A motor starter's steel enclosure has four cable entries, which must stay closed until an electrician uses them. Design the closure; 80,000 are needed a year.
- Hole: 25.3 mm across in a 1 mm painted wall. The wall is flat for 20 mm round the hole's axis, and the next hole is 44 mm away.
- Fitting: pushed in from outside by hand, and pulled out again where an M25 gland is used instead.
- Cable: without a gland, the electrician opens the closure with a knife to suit one cable of about 6 to 20 mm. It must then close round the cable.
- Protection: no 1 mm wire may enter, before or after a cable is fitted.
- Room: up to 30 mm outside the wall.
- Surroundings: workshop air, 0 to 40 °C.

One closure has to suit every cable from 6 to 20 mm, so I made it a closed cone in five steps. Cutting it at different steps opens as little as 6, 10.5, 15 or 20 mm. For a size in between, the electrician cuts the smaller opening and the rubber stretches round the cable, which leaves no gap for a wire.

EPDM is elastic enough for that and for the snap into the wall. Above the thick first step, the cone's wall is 1.5 mm on the flats and about 1.8 mm on the sloping sides, thin enough for a knife.

The neck is 25.7 mm across, so the 25.3 mm hole squeezes it by 0.2 mm all round. A 1 mm groove takes the sheet between a 33 mm flange outside and a 28.7 mm bead inside. The bead tapers towards its inner end, so it pushes in easily, while its square shoulder resists coming out. In moulding, the rubber stretches enough for the bead to strip from the tool without slides.

The part in CadQuery (millimetres):

```python
"""Grommet. A closed stepped cone that the installer cuts to the cable's size; the wall's outside is at z = 0."""

import cadquery as cq

SHEET = 1
ENTRY_D = 25.3
GROMMET_D, GROMMET_LIP, GROMMET_WALL, STEPS, STEP_IN, STEP_H, STEP_LEAN = 33, 2.5, 1.5, 5, 2.3, 2.5, 0.6
GROMMET_SQUEEZE = 0.2

neck, w = ENTRY_D / 2 + GROMMET_SQUEEZE, GROMMET_WALL
steps = [(GROMMET_D / 2 - (k + 1) * STEP_IN, GROMMET_LIP + k * STEP_H) for k in range(STEPS)]
outside = [c for r, z in steps for c in ((r, z), (r - STEP_LEAN, z + STEP_H))]
inside = [c for r, z in steps[1:] for c in ((r - w, z - w), (r - w - STEP_LEAN, z + STEP_H - w))]
bead = [(neck - w, -SHEET - 3), (neck, -SHEET - 3), (neck + 1.5, -SHEET - 0.8), (neck + 1.5, -SHEET), (neck, -SHEET)]
flange = [(neck, 0), (GROMMET_D / 2, 0), (GROMMET_D / 2, GROMMET_LIP)]

grommet = (
    cq.Workplane("XZ")
    .polyline(bead + flange + outside + [(0, outside[-1][1]), (0, inside[-1][1])] + inside[:0:-1])
    .close()
    .revolve(360, (0, 0), (0, 1))
)

# the flange's upper rim
grommet = (
    grommet.edges("%CIRCLE")
    .filter(lambda e: abs(e.radius() - GROMMET_D / 2) < 0.01 and e.Center().z > GROMMET_LIP / 2)
    .fillet(1)
)

# the upper rim of each step
rims = [r - STEP_LEAN for r, z in steps]
grommet = (
    grommet.edges("%CIRCLE")
    .filter(lambda e: any(abs(e.radius() - r) < 0.01 for r in rims))
    .fillet(0.8)
)

result = grommet
```
